Closes the large service opening in the shoulder end of a welding robot's lower arm and lets the cable harness in.

Datum: the centre of the opening.

- The opening is 167 mm across, in a machined face 215 mm across.
- There are six M5 threads on a 188 mm circle, the first on the horizontal.
- A 2 mm rubber gasket lies between, and has to be squeezed to 1.6 mm all round.
- The cable gland sits at the centre. It has an M32 × 1.5 thread 8 mm long and is screwed in from outside. Two cables pull on it lightly as the arm swings.
- Spatter and grinding dust strike the outside. The cover is removed for service.
- It moves with the arm, so it should be light.
- Needed: 200 a year.

A flat disc does this job. I laser-cut it from 4.76 mm aluminium 5052-H32, tap the centre and powder coat it.

Two things set the thickness. The gland's M32 × 1.5 thread needs some grip, and 4.76 mm gives three full turns; a 2 mm sheet would give little more than one. The screws are also 98 mm apart round the circle, and the disc has to press the rubber between them without bowing.

The diameter is 206 mm. That leaves 9 mm outside the screw circle for the gasket and stays inside the 215 mm face, so no edge stands out to be caught. The six holes are 5.5 mm, ordinary clearance for M5, because the cover locates nothing.

In aluminium it weighs about 0.4 kg, a third of the same disc in steel.

The model, in FreeCAD:

```python
"""Hub cover 2."""

import math
import FreeCAD as App
import Part
from FreeCAD import Vector


def ring(pcd, count):
    """Places on a bolt circle."""
    turns = [math.radians(360 * k / count) for k in range(count)]
    return [Vector(pcd / 2 * math.cos(t), pcd / 2 * math.sin(t), 0) for t in turns]


CLEAR = {3: 3.4, 4: 4.5, 5: 5.5, 6: 6.6, 8: 9, 10: 11, 12: 13.5, 16: 17.5}  # ISO 273 medium
PLATE_3_16 = 4.76
HUB_2_BOLTS = ring(188, 6)

gland = 32

cover = Part.makeCylinder(HUB_2_BOLTS[0].Length + 18 / 2, PLATE_3_16)
bore = Part.makeCylinder(gland / 2, PLATE_3_16)
holes = [Part.makeCylinder(CLEAR[5] / 2, PLATE_3_16, place) for place in HUB_2_BOLTS]

result = cover.cut([bore] + holes)
Part.show(result)
```
